The electronics of an underwater inspection vehicle live in a tube that must keep out 1 MPa of water at 100 m, and the crew must be able to see through its wall whether the inside is dry. A metal plug enters each end. Its shoulder, 100 mm in diameter, bears on the tube's end face, and the two shoulders stand 194 mm apart. Each plug is 23 mm long. It is 89.4 mm across for the first 7.5 mm from the shoulder; beyond that it fits an 88 mm bore, and seals with two O-rings of 3 mm cord in grooves 83.1 mm across the floor, 10 to 14 and 16 to 20 mm from the shoulder. Two opposite M3 screws, 5 mm from each end, hold the plug in. Inside, an electronics tray 84 mm across must slide through. A rubber-lined clamp for a 100 mm hull grips the tube 58 to 70 mm from its forward end. Sixty a year are needed.

Seeing water inside asks for a clear wall, so this is cast acrylic tube, 100 outside and 86 bore, which leaves the tray 1 mm all round.

The wall of 7 carries 2 x 50² / (50² − 43²) = 7.7 MPa of hoop stress at 1 MPa. Without help from its ends the tube buckles at 869 x (7/46.5)³ = 3.0 MPa, three times the load.

A cast bore is not true enough for O-rings, so both ends are bored to 88 for 25 mm. The wall there is 6, at 8.9 MPa. The first 7.7 mm of each mouth is opened to 89.6. An O-ring stands 89.1 across on its plug, so it passes the 3.4 screw holes uncut, and a ramp 2.2 long then squeezes it. The ends are faced to 194, with outer edges chamfered by 1.

CAD program (FreeCAD, mm):

```python
"""Main tube."""

import FreeCAD as App
import Part
from FreeCAD import Vector

PLAY = 0.2  # of turned spigots
CLEAR = {2: 2.4, 2.2: 2.5, 2.5: 2.9, 3: 3.4, 3.5: 3.9, 4: 4.5, 5: 5.3}
TUBE_D, TUBE_BORE, TUBE_L = 100, 88, 194  # bore and length
BORE_STOCK, SEAT_L, TUBE_EDGE = 2, 25, 1  # the cast bore is this much under the seats that are bored for the seals
EDGE = 0.5
RETAINER = 5
STEP_D, STEP_L, STEP_RAMP = 1.6, 7.5, 2.2  # each tube's mouth is wider, so that the O-rings pass the retaining holes uncut
UP = Vector(0, 0, 1)
PORT = Vector(1, 0, 0)


def tube_mouth(bore):
    """Diameters and depths of the chamfer, the step, the seat of the seals, and the ramps between them and the cast bore."""
    wide = bore + STEP_D
    return [(wide + 2 * EDGE, 0), (wide, EDGE), (wide, STEP_L + PLAY), (bore, STEP_L + PLAY + STEP_RAMP), (bore, SEAT_L), (bore - BORE_STOCK, SEAT_L + STEP_RAMP)]


d = TUBE_D
bore = TUBE_BORE
length = TUBE_L

mouth = [(d, TUBE_EDGE), (d - 2 * TUBE_EDGE, 0), *tube_mouth(bore)]
points = [Vector(w / 2, 0, length - z) for w, z in mouth]
points += [Vector(w / 2, 0, z) for w, z in reversed(mouth)]
profile = Part.Face(Part.makePolygon(points + points[:1]))
tube = profile.revolve(Vector(0, 0, 0), UP, 360)

holes = []
for z in (RETAINER, length - RETAINER):
    for axis in (PORT, -PORT):
        start = axis * (bore / 2 - 1) + UP * z
        holes.append(Part.makeCylinder(CLEAR[3] / 2, (d - bore) / 2 + 2, start, axis))

result = tube.cut(holes)
Part.show(result)
```
